Each rotor of a spraying quadcopter stands at the end of an arm. Design its load-bearing member. The datum is where the rotor's axis crosses the arm's.

- Inboard, two bonded blocks with 40.1 mm round bores hold it. The inner one's far face is at 531 mm, the outer one's near face at 435 mm.
- At the rotor, a clamp with a 40.1 mm bore covers 45 mm either way. Its M3 set screws, 8 mm inboard and 9 mm outboard on both sides, must stop twisting.
- Leads rise through a 20.5 mm hole in the clamp's top, 27.5 mm outboard; the wired clamp must slide on from the end.
- Inside run a 6 mm hose, two 4.5 mm leads and a 3 mm lead. The hose leaves underneath at 118 mm inboard, through a grommet for a 16 mm hole.
- Load: 225 N upward at the rotor, with about 2 kg there. Rotors turn at 36 to 67 Hz; bending must stay below that.
- Outdoors, wet; 1,600 a year.

The bores call for a 40 mm round, so the free choices are material, wall and length. Drawn 6061-T6 tube is a stock size that only needs sawing and drilling.

With a 1.5 mm wall the section modulus is 1,683 mm³. At the outer block the moment is 225 x 0.435 = 98 N m, which gives 58 MPa. Stiffness is 3EI/L³ = 85 N/mm, and 2 kg on that bends at about 33 Hz. A 2 mm wall would raise it to 37 Hz, into the rotors' range.

The tube is 548 mm long. It ends 17 mm beyond the rotor's axis, just short of the leads' hole, so the clamp slides on with its wires in place. Four 3.1 mm holes take the tips of the set screws. The 16 mm hose hole is on the underside, where the moment is only 225 x 0.118 = 27 N m.

The part in CadQuery (millimetres):

```python
"""Arm. x runs outward from the quadcopter's centre and z upward; the brief's datum is at x = REACH."""

import math
import cadquery as cq

MOTOR_SQUARE = 976
REACH = MOTOR_SQUARE / math.sqrt(2)
TUBE_D = 40
ARM_START, ARM_END, ARM_WALL = 159, REACH + 17, 1.5  # the tube ends short of the leads' hole, so that the motor unit slides on wired
HOSE_HOLE_X = -118
HOSE_HOLE_D = 16
PIN_X = (-8, 9)
PIN_HOLE_D = 3.1

hose_hole = (
    cq.Workplane("XY", origin=(REACH + HOSE_HOLE_X, 0, 0))
    .circle(HOSE_HOLE_D / 2)
    .extrude(-TUBE_D)
)
pin_holes = (
    cq.Workplane("XZ", origin=(REACH, 0, 0))
    .pushPoints([(x, 0) for x in PIN_X])
    .circle(PIN_HOLE_D / 2)
    .extrude(TUBE_D, both=True)
)

arm = (
    cq.Workplane("YZ", origin=(ARM_START, 0, 0))
    .circle(TUBE_D / 2)
    .circle(TUBE_D / 2 - ARM_WALL)
    .extrude(ARM_END - ARM_START)
    .cut(hose_hole)
    .cut(pin_holes)
)

result = arm
```
